Holds a 1.5 kg laser scanner in front of a robot's flange. Datum: flange face and its axis; x ahead, y up.

- Rear seat: a flat at y = 42, 32 mm wide, from x = 17 to 77. M6 screws come up through it at x = 41 and 66 and reach 12 mm above it.
- Scanner: its middle is at x = 238, y = 0. Its core has a slot 24.1 mm wide, open upward, from x = 223 to 262, with a floor at y = 35. M4 cross screws pass at x = 233 and 255, y = 45.
- Keep clear: a target node of the scanner's cage fills x = 98 to 145 up to y = 83, and x = 95 to 98 up to y = 40. The way in is from above; stay behind x = 290.
- Load: count on 3 g in a fast stop, so 45 N in any direction.
- It also takes up to 8 W of heat from the scanner.
- 100 a year.

The straight line from seat to scanner is blocked by a target node, so the bracket arches over it, to about y = 154, and comes down into the slot from above.

It is milled from 6061-T6 plate, 24 mm thick to fill the slot with 0.1 of play. Aluminium also leads the heat away. Eleven triangular pockets on each side leave 5 mm ribs and a 4 mm web in the middle. The ribs make a truss, and the closed web keeps it stiff in shear. The pockets are 10 mm deep with 3.2 mm corners, which a 6 mm cutter reaches.

The scanner's 45 N acts 184 mm ahead of the middle of the seat's screws, so the seat takes 8.3 Nm. Over the 25 mm between the two M6 screws that is about 330 N. Their threads are 14 mm deep, and the lowest pockets start above the drilled ends. Two 4.5 mm cross holes at the tip take the M4 screws.

The model, in CadQuery:

```python
"""Bracket."""

import math
import cadquery as cq

PITCH = {2.5: 0.45, 3: 0.5, 4: 0.7, 5: 0.8, 6: 1, 8: 1.25, 12: 1.75}
TAP_DRILL = {2.5: 2.05, 3: 2.5, 4: 3.3, 5: 4.2, 6: 5, 8: 6.8, 12: 10.2}
CLEAR = {2.5: 2.9, 3: 3.4, 4: 4.5, 5: 5.5, 6: 6.6, 8: 9}
HUB_FLAT = 42
BRACKET_T, BRACKET_WEB, BRACKET_RIB, POCKET_R = 24, 4, 5, 3.2
BRACKET_OUTLINE = [  # ahead of the flange face, up, corner radius
    (17, 42, 0), (77, 42, 0), (112, 112, 26), (152, 116, 50), (194, 92, 40), (226, 58, 20), (226, 35, 0), (262, 35, 0),
    (262, 82, 40), (170, 142, 80), (100, 156, 50), (62, 140, 36)]
BRACKET_TRUSS = [(30, 61), (84, 61), (45, 95), (100, 92), (64, 133), (110, 113), (99, 150), (138, 119), (146, 143), (177, 107), (194, 122), (210, 81), (244, 88)]
BRACKET_FOOT_SCREWS, BRACKET_TIP_SCREWS, BRACKET_TIP_Z = (41, 66), (233, 255), 45


def rounded(corners):
    """A sketch from corners (u, v, radius)."""
    points = [c[:2] for c in corners]
    sketch = cq.Sketch().polygon(points + points[:1])
    for u, v, r in corners:
        if r:
            sketch = sketch.reset().vertices(cq.selectors.NearestToPointSelector((u, v, 0))).fillet(r)
    return sketch.reset()


def tapped(body, places, d, depth, at):
    """Blind threads that go down from the plane; the drill goes three pitches deeper."""
    thread = cq.Workplane(at).pushPoints(places).circle(d / 2).extrude(-depth)
    drill = cq.Workplane(at).pushPoints(places).circle(TAP_DRILL[d] / 2).extrude(-depth - 3 * PITCH[d])
    return body.cut(thread).cut(drill)


def inset(triangle, by):
    """A triangle with its sides moved in, and the radius of the circle within it."""
    sides = [math.dist(triangle[k - 1], triangle[k - 2]) for k in range(3)]
    centre = [sum(side * corner[i] for side, corner in zip(sides, triangle)) / sum(sides) for i in (0, 1)]
    half = sum(sides) / 2
    r = math.sqrt(math.prod(half - side for side in sides) / half)
    return [tuple(c + (v - c) * (r - by) / r for v, c in zip(corner, centre)) for corner in triangle], r - by


def bracket_pockets():
    return [inset(three, BRACKET_RIB / 2)[0] for three in zip(BRACKET_TRUSS, BRACKET_TRUSS[1:], BRACKET_TRUSS[2:])]


BRACKET_FOOT = cq.Plane(origin=(0, HUB_FLAT, 0), xDir=(1, 0, 0), normal=(0, -1, 0))

bracket = cq.Workplane("XY").placeSketch(rounded(BRACKET_OUTLINE)).extrude(BRACKET_T / 2, both=True)
for corners in bracket_pockets():
    pocket = rounded([(*c, POCKET_R) for c in corners])
    for side in (1, -1):
        bracket = bracket.cut(
            cq.Workplane("XY", origin=(0, 0, side * BRACKET_WEB / 2)).placeSketch(pocket).extrude(side * BRACKET_T)
        )
bracket = bracket.cut(
    cq.Workplane("XY")
    .pushPoints([(x, BRACKET_TIP_Z) for x in BRACKET_TIP_SCREWS])
    .circle(CLEAR[4] / 2)
    .extrude(BRACKET_T, both=True)
)
bracket = tapped(bracket, [(x, 0) for x in BRACKET_FOOT_SCREWS], 6, 14, BRACKET_FOOT)

result = bracket
```
